- Yearly need 200,000. Upper half of a battery case that customers must not be able to open.
- Datum: x = 0 on the centre line, y forward, z = 0 on the joint with the lower half.
- Lower half: ABS, 32 mm wide, y = -54.6 to 15.5, walls 1 mm.
- The pack slides in a tunnel with its roof at z = 8.7.
- Cell: 28 mm wide, y = -52.3 to -2.3, top at z = 6.5, with a foam pad 1.5 mm thick on it that wants squeezing to 1 mm. Its tabs leave forward at z = 1.75.
- Board: top at z = -2.5, y = -1 to 14.2, x = ±14.7. It rests on supports at x = ±13.4, y = 0.6 and 12.8, and nothing yet holds it down. The charging socket takes up x > 8.8; its 9.4 x 3.6 mm mouth is in the right wall at y = 6.6, z = -0.9.
- Front connector: 10 x 5 mm, centred on the joint.
- The board gives off about 0.3 W while charging, which is done with the pack out of the tunnel.
- A crash drives the cell forward with 25 N.

An ultrasonic weld closes the case for good without screws, so the lid is ABS like the half it joins. A ridge moulded on its rim melts in the weld and ends as a small bead inside the seam. The program draws the lid as it leaves the mould, with the ridge: 0.5 mm wide at its root, 0.06 mm at its tip and 0.3 mm high, along the middle of the rim, with gaps at the connectors. A flat rim would touch the lower half over its whole 1 mm, so it would melt late and unevenly, and the case might come open.

The lid is 8.5 mm high, 0.2 mm under the tunnel's roof. Its 1 mm top leaves exactly the squeezed pad's 1 mm over the cell.

Four ribs reach down to the board and hold it on its supports. The two on the left press right over them. Those on the right stand at x = 6.9, because the charging socket fills the edge there.

A partition in front of the cell shares the crash load with the lower half. It stops 0.8 mm above the tabs' level, so they pass under it.

Seven short ribs reach 1.2 mm below the joint and centre the lid before welding. Three slots over the board let its heat out, and the rim is notched for both connectors.

CAD program (CadQuery, mm):

```python
"""Battery lid. The joint with the lower half lies at z = 22.3 here, not at z = 0; x and y are as in the brief."""

import math
import cadquery as cq

WALL = 1.2
RIB = 0.9
DRAFT = math.tan(math.radians(0.6))
ROOT_R = WALL / 3
PLAY = 0.1
SEAM_Z = 22.3
TAIL_Y, TAIL_R = -54.8, 100
THIN_BOARD = 0.8
PACK_HALF = 16
PACK_FRONT = 15.5
PACK_TOP = 30.8
PACK_WALL = 1.0
PACK = [(0, -55.2, TAIL_R), (PACK_HALF, -53.4, 1.5), (PACK_HALF, PACK_FRONT, 1.5)]
PACK_ROOM = [(x, y, max(r, 2)) for x, y, r in PACK]
CELL_SIZE, CELL_Y, CELL_Z = (28, 50, 9.5), -27.3, 19.3
TAB_Z, TAB_GAP = CELL_Z + CELL_SIZE[2] / 2, 1.6  # the pouch's seal and tabs pass between the two halves of the partition
PACK_VENTS_Y, PACK_VENT_SIZE = (2.5, 5, 7.5), (16, 1.2)
WELD_RIDGE_W, WELD_RIDGE_H = 0.5, 0.3
CONNECTOR_W = 10
CONNECTOR_H = 5
PACK_BOARD_Z = SEAM_Z - CONNECTOR_H / 2 - THIN_BOARD
USB_Y = 6.6
USB_OPENING = (9.4, 3.6)
SIDES = (1, -1)


def both(half):
    """A whole plan from its right half."""
    return [*half, *((-x, y, r) for x, y, r in reversed(half) if x)]


def pairs(*points):
    """Each point and its mirror image on the left."""
    return [(side * x, y) for x, y in points for side in SIDES]


def outline(corners, inset=0.0, z=0.0):
    """The wire round corners (x, y, radius) at height z, drawn in by inset all round."""
    points = [cq.Vector(x, y, z) for x, y, _ in corners]
    bends = []
    for k, (point, (_, _, radius)) in enumerate(zip(points, corners)):
        come = (point - points[k - 1]).normalized()
        go = (points[(k + 1) % len(points)] - point).normalized()
        turn = come.getAngle(go)
        left = cq.Vector(0, 0, 1).cross(come + go).normalized()
        corner = point + left * (inset / math.cos(turn / 2))
        radius -= inset
        reach, rise = radius * math.tan(turn / 2), radius * (1 / math.cos(turn / 2) - 1)
        bends.append((corner - come * reach, corner + left * rise, corner + go * reach))
    edges = []
    for (start, middle, end), following in zip(bends, bends[1:] + bends[:1]):
        edges.append(cq.Edge.makeThreePointArc(start, middle, end))
        edges.append(cq.Edge.makeLine(end, following[0]))
    return cq.Wire.assembleEdges(edges)


def drafted(corners, *levels):
    """A plan carried through levels (z, inset)."""
    wires = [outline(corners, inset, z) for z, inset in sorted(levels)]
    return cq.Workplane(obj=cq.Solid.makeLoft(wires, True))


def drafted_rib(width, length, points, *levels):
    """Ribs of width by length at points, carried upward through levels (z, inset)."""
    rib = cq.Workplane("XY", origin=(0, 0, levels[0][0]))
    height = levels[0][0]
    for z, inset in levels:
        if z > height:
            rib = rib.workplane(offset=z - height)
        rib = rib.rect(width - 2 * inset, length - 2 * inset)
        height = z
    solid = rib.loft(ruled=True).val()
    return cq.Workplane("XY").pushPoints(points).eachpoint(lambda loc: solid.moved(loc))


def lean(height):
    return DRAFT * height


def case_openings():
    """For the connector at the front and the charging socket at the side; both lie across the weld line."""
    connector = cq.Workplane("XY", origin=(0, PACK_FRONT, SEAM_Z)).box(CONNECTOR_W + PLAY, 2.4, CONNECTOR_H + PLAY)
    socket_z = PACK_BOARD_Z + THIN_BOARD + USB_OPENING[1] / 2 - 0.2
    socket = cq.Workplane("XY", origin=(PACK_HALF, USB_Y, socket_z)).box(2.4, *USB_OPENING)
    return connector.union(socket)


def case_room(z):
    """The room in the half of the case whose outer face lies at z."""
    way, draft = math.copysign(1, z - SEAM_Z), lean(abs(z - SEAM_Z))
    return drafted(both(PACK_ROOM), (SEAM_Z - way, PACK_WALL - lean(1)), (z - way * PACK_WALL, PACK_WALL + draft))


def case_half(z, room):
    """An open tray round that room, from the weld line to its outer face at z."""
    way, draft = math.copysign(1, z - SEAM_Z), lean(abs(z - SEAM_Z))
    vents = (  # vents under and over the board
        cq.Workplane("XY", origin=(0, 0, z))
        .pushPoints([(0, y) for y in PACK_VENTS_Y])
        .slot2D(*PACK_VENT_SIZE)
        .extrude(-way * PACK_WALL)
    )
    return (
        drafted(both(PACK), (SEAM_Z, 0), (z - way * 0.6, draft), (z, draft + 0.6))
        .cut(room)
        .cut(case_openings())
        .cut(vents)
    )


CELL_END = CELL_Y + CELL_SIZE[1] / 2
PARTITION_Y = CELL_END + PLAY + PACK_WALL / 2
BOARD_RESTS = pairs((13.4, 0.6), (13.4, 12.8))
BOARD_HOLDS = [*((x, y) for x, y in BOARD_RESTS if x < 0), (6.9, 0.6), (6.9, 12.2)]


def plain_lid():
    ceiling = PACK_TOP - PACK_WALL
    root, tip = ceiling + 0.5, TAB_Z + TAB_GAP / 2
    partition = drafted_rib(2 * PACK_HALF, PACK_WALL - 0.1, [(0, PARTITION_Y)], (tip, 0), (root, -lean(root - tip)))

    def inside_corner(edge):
        """Round the ceiling, and where the partition meets the side walls."""
        center = edge.Center()
        return center.z > ceiling - 0.01 or (abs(center.y - PARTITION_Y) < 1 and abs(center.x) > PACK_HALF / 2)

    room = case_room(PACK_TOP).cut(partition).edges().filter(inside_corner).fillet(ROOT_R)

    # ribs that locate lid and cell
    levels = (SEAM_Z - 1.2, 0.1), (SEAM_Z - 0.8, 0), (root, -0.1)
    side_points = pairs(*((PACK_HALF - PACK_WALL - 0.48, y) for y in (CELL_Y - 18, CELL_Y + 6)))
    end_points = [*pairs((10, PACK_FRONT - PACK_WALL - 0.48)), (0, TAIL_Y + PACK_WALL + 0.73)]
    return (
        case_half(PACK_TOP, room)
        .union(drafted_rib(3, RIB, BOARD_HOLDS, (PACK_BOARD_Z + THIN_BOARD, 0), (root, -0.12)))
        .union(drafted_rib(RIB, 2, side_points, *levels))
        .union(drafted_rib(2, RIB, end_points, *levels))
    )


def make_battery_lid():
    """As it leaves the mould, with the ridge on its rim that the ultrasonic weld melts flat."""
    middle, tip_z = PACK_WALL / 2, SEAM_Z - WELD_RIDGE_H
    middle += 0.1 * 0 + (WALL / 2 - WALL / 2)
    return (
        drafted(both(PACK), (tip_z, middle - 0.03), (SEAM_Z, middle - WELD_RIDGE_W / 2))
        .cut(drafted(both(PACK), (tip_z, middle + 0.03), (SEAM_Z, middle + WELD_RIDGE_W / 2)))
        .cut(case_openings())
        .union(plain_lid())
    )


result = make_battery_lid()
```
